In a camera gimbal this arm reaches out from the yaw motor and carries a second arm that slides along it for balance. Distances are from the motor's axis, heights from the motor's mounting face. The motor has two M2.5 threads at ±9.5 mm along the arm and a centring recess 14 mm across and 2.5 mm deep, in which a 7 mm clip turns, 1.4 mm in. The sliding arm seats at 9 mm height. Its T-slot is 11.2 mm wide and 1.6 mm deep, behind lips 9.2 mm apart and 3.2 mm thick, and its near end travels from 55.5 to 77.5 mm. It is locked by two M4 screws, 8 mm apart, through a plate of 17 × 8.7 × 2.5 mm that must lie flush in the motor's side and whose centre is 8 mm further out. A hard landing puts 30 N and 2.1 N m on the slide. A motor lead is tied along the arm. We make 500 a year.

The T-slot sets the rail: an 11 mm head, 1.5 mm thick, on a 9 mm neck, above a flange 18 mm wide and 4 mm thick. I mill it from 6061-T6 bar from both sides, then tumble and anodise it.

For the lock, a 6 mm slot runs through the rail, and a recess 9 mm wide and 2.5 mm deep takes the plate flush. The recess's round ends stop the plate at both ends of the 22 mm travel. Even slotted, the rail has a section modulus of about 65 mm³, so 2.1 N m gives 32 MPa against a yield of 276. That allows a waist and a window nearer the motor, where the lead can be tied; a shallow channel runs into the window.

At the motor the pad is 4 mm thick, with countersunk holes. A ring 13.9 mm across and 1.5 mm high centres it, bored 8 mm to clear the clip. A second pair of holes, 12 mm apart, stays empty here.

The model, in build123d:

```python
"""Long arm."""

import math
from build123d import *

M2_5_CLEAR = 2.7
M3_CLEAR = 3.4
MOTOR_SINK = 5.7
EDGE = 0.5                               # chamfer on the frame
LEAD_IN = 0.3                            # chamfer on seats and spigots
PILOT_PLAY = 0.1                         # of the pilots that centre each motor on its links, on the diameter
CLIP_ROOM_D = 14
SHAFT_D = 4
BELL_HOLES = (19, 12)                    # two pairs of M2.5, crosswise
ARM_W, ARM_H, ARM_TIP, ARM_TIP_W = 18, 9, 13.5, 7.5
CORNER_R = 2.2                           # inside corners of pockets and waists
WINDOW_FLOOR, CHANNEL_DEPTH = 2, 2.5     # window and cable channel break into each other
PILOT_D, PILOT_BORE, PILOT_H = CLIP_ROOM_D - PILOT_PLAY, 8, 1.5  # ring that enters a motor's base, clear of the E-clip
LONG_END, LONG_SHOULDER = 101.5, -3
PAD_T, PAD_END, PAD_END_W, PAD_WEB = 4, 2, 10, 2.5
STEP_AT, SCREW_NOTCH_D, SHAFT_HOLE = 11, 8.6, SHAFT_D + PILOT_PLAY
WAIST, WAIST_W, WAIST_WEB = (14.5, 23.5, 32.5), 9.5, 1.5
TAPER = (45, 52)
FLANGE_T, RAIL_W, RAIL_NECK, RAIL_HEAD = 4, 11, 9, 1.5
UNDERCUT_FROM, UNDERCUT_D = 55, 10
LONG_WINDOW = [(25.5, 3.6), (33, 7.5), (42, 7.5), (47.5, 4.2)]
LONG_CHANNEL_FROM, LONG_CHANNEL_W = 17.5, 6
RECESS, RECESS_W = (57, 92), 9           # centres of its round ends
SLOT, SLOT_W = (54, 94), 6
END_HOLE_AT, END_HOLE_DEPTH = 97.5, 4


def both_sides(half):
    """The corners of an outline that is symmetric about X."""
    return [(x, -y) for x, y in half] + half[::-1]


def flat(corners, radius=0, rounded=None):
    """A face through these corners; those in `rounded`, or all, get the radius."""
    with BuildSketch(mode=Mode.PRIVATE) as face:
        area = sum(a[0] * b[1] - a[1] * b[0] for a, b in zip(corners, corners[1:] + corners[:1]))
        Polygon(*(corners if area > 0 else corners[::-1]), align=None)
        if radius:
            fillet([v for v in face.vertices() if rounded is None or any(math.dist((v.X, v.Y), c) < 0.01 for c in rounded)], radius)
    return face.sketch


def at_height(sketch, z):
    return Pos(0, 0, z) * sketch


def crosswise(pairs):
    """One pair of holes along X, the other along Y."""
    return [(pairs[0] / 2, 0), (-pairs[0] / 2, 0), (0, pairs[1] / 2), (0, -pairs[1] / 2)]


def turned(profile):
    """The section (radius, height) of a piece that is revolved about Z."""
    return Plane.XZ * flat(profile)


def edges_at(part, z):
    return [e for e in part.edges() if abs(e.bounding_box().min.Z - z) < 1e-4 and abs(e.bounding_box().max.Z - z) < 1e-4]


DOWN = (Align.CENTER, Align.CENTER, Align.MAX)
FLIP = Rot(180, 0, 0)


def pilot():
    """The ring under an arm's flat face that centres a motor's base."""
    outer, inner = PILOT_D / 2, PILOT_BORE / 2
    with BuildPart(mode=Mode.PRIVATE) as ring:
        revolve(turned([(inner, 0), (outer, 0), (outer, LEAD_IN - PILOT_H), (outer - LEAD_IN, -PILOT_H), (inner, -PILOT_H)]), Axis.Z)
    return ring.part


def long_arm_outline():
    return flat(both_sides([(-ARM_TIP, ARM_TIP_W / 2), (LONG_SHOULDER, ARM_W / 2), (LONG_END, ARM_W / 2)]))


def long_arm_rib():
    """What stands to the full height: waist, window frame and rail."""
    half = [(STEP_AT, ARM_W / 2), (WAIST[0], ARM_W / 2), (WAIST[1], WAIST_W / 2), (WAIST[2], ARM_W / 2),
            (TAPER[0], ARM_W / 2), (TAPER[1], RAIL_W / 2), (LONG_END, RAIL_W / 2)]
    with BuildSketch(mode=Mode.PRIVATE) as rib:
        add(flat(both_sides(half), CORNER_R, both_sides([half[2], half[5]])))
        with Locations((BELL_HOLES[0] / 2, 0)):
            Circle(SCREW_NOTCH_D / 2, mode=Mode.SUBTRACT)
    return rib.sketch


def long_arm_channel(recess):
    """The cable channel, and the recess in which the clamp plate slides."""
    with BuildSketch(mode=Mode.PRIVATE) as channel:
        for (start, end), width in (((LONG_CHANNEL_FROM, recess[0]), LONG_CHANNEL_W), (recess, RECESS_W)):
            with Locations(((start + end) / 2, 0)):
                SlotCenterToCenter(end - start, width)
    return channel.sketch


def long_arm_window():
    return flat(both_sides(LONG_WINDOW), CORNER_R)


def long_arm_slot(slot):
    return flat(both_sides([(x, SLOT_W / 2) for x in slot]), CORNER_R)


recess = RECESS
slot = SLOT
on_base = True

with BuildPart(mode=Mode.PRIVATE) as plate:
    extrude(long_arm_outline(), amount=FLANGE_T)
    extrude(long_arm_channel(recess), amount=CHANNEL_DEPTH, mode=Mode.SUBTRACT)
    chamfer(edges_at(plate, 0), EDGE)
with BuildPart(mode=Mode.PRIVATE) as rib:
    extrude(at_height(long_arm_rib(), FLANGE_T), amount=ARM_H - FLANGE_T)
    for opening in (long_arm_window(), long_arm_slot(slot)):
        extrude(opening, amount=ARM_H, mode=Mode.SUBTRACT)
    chamfer(edges_at(rib, ARM_H), EDGE)
with BuildPart() as arm:
    add([plate.part, rib.part])
    # the waist, and the reliefs beside the motor pad
    with BuildSketch(Plane.XY.offset(WAIST_WEB)):
        add(flat(both_sides([(WAIST[0], ARM_W / 2), (WAIST[2], ARM_W / 2)])))
        add(long_arm_rib(), mode=Mode.SUBTRACT)
    extrude(amount=ARM_H, mode=Mode.SUBTRACT)
    for side in (1, -1):
        corner = (STEP_AT, side * PAD_END_W / 2)
        relief = flat([(PAD_END, side * ARM_W / 2), corner, (STEP_AT, side * ARM_W / 2)], CORNER_R, [corner])
        extrude(at_height(relief, PAD_WEB), amount=ARM_H, mode=Mode.SUBTRACT)
    extrude(at_height(long_arm_window(), WINDOW_FLOOR), amount=FLANGE_T, mode=Mode.SUBTRACT)
    extrude(long_arm_slot(slot), amount=FLANGE_T, mode=Mode.SUBTRACT)
    # undercuts that make the rail a T
    with BuildSketch(Plane.XY.offset(FLANGE_T)):
        with Locations([(LONG_END, side * (RAIL_NECK + UNDERCUT_D) / 2) for side in (1, -1)]):
            SlotCenterToCenter(2 * (LONG_END - UNDERCUT_FROM), UNDERCUT_D)
    extrude(amount=ARM_H - RAIL_HEAD - FLANGE_T, mode=Mode.SUBTRACT)
    with Locations(FLIP):
        CounterSinkHole(SHAFT_HOLE / 2, SHAFT_HOLE / 2 + LEAD_IN, PAD_T, counter_sink_angle=90)
    if on_base:
        add(pilot())
    with Locations([(x, y, PAD_T) for x, y in crosswise(BELL_HOLES)]):
        CounterSinkHole(M2_5_CLEAR / 2, MOTOR_SINK / 2, PAD_T + PILOT_H, counter_sink_angle=90)
    with Locations((END_HOLE_AT, 0, ARM_H)):
        Cylinder(M3_CLEAR / 2, END_HOLE_DEPTH, align=DOWN, mode=Mode.SUBTRACT)

result = arm.part
```
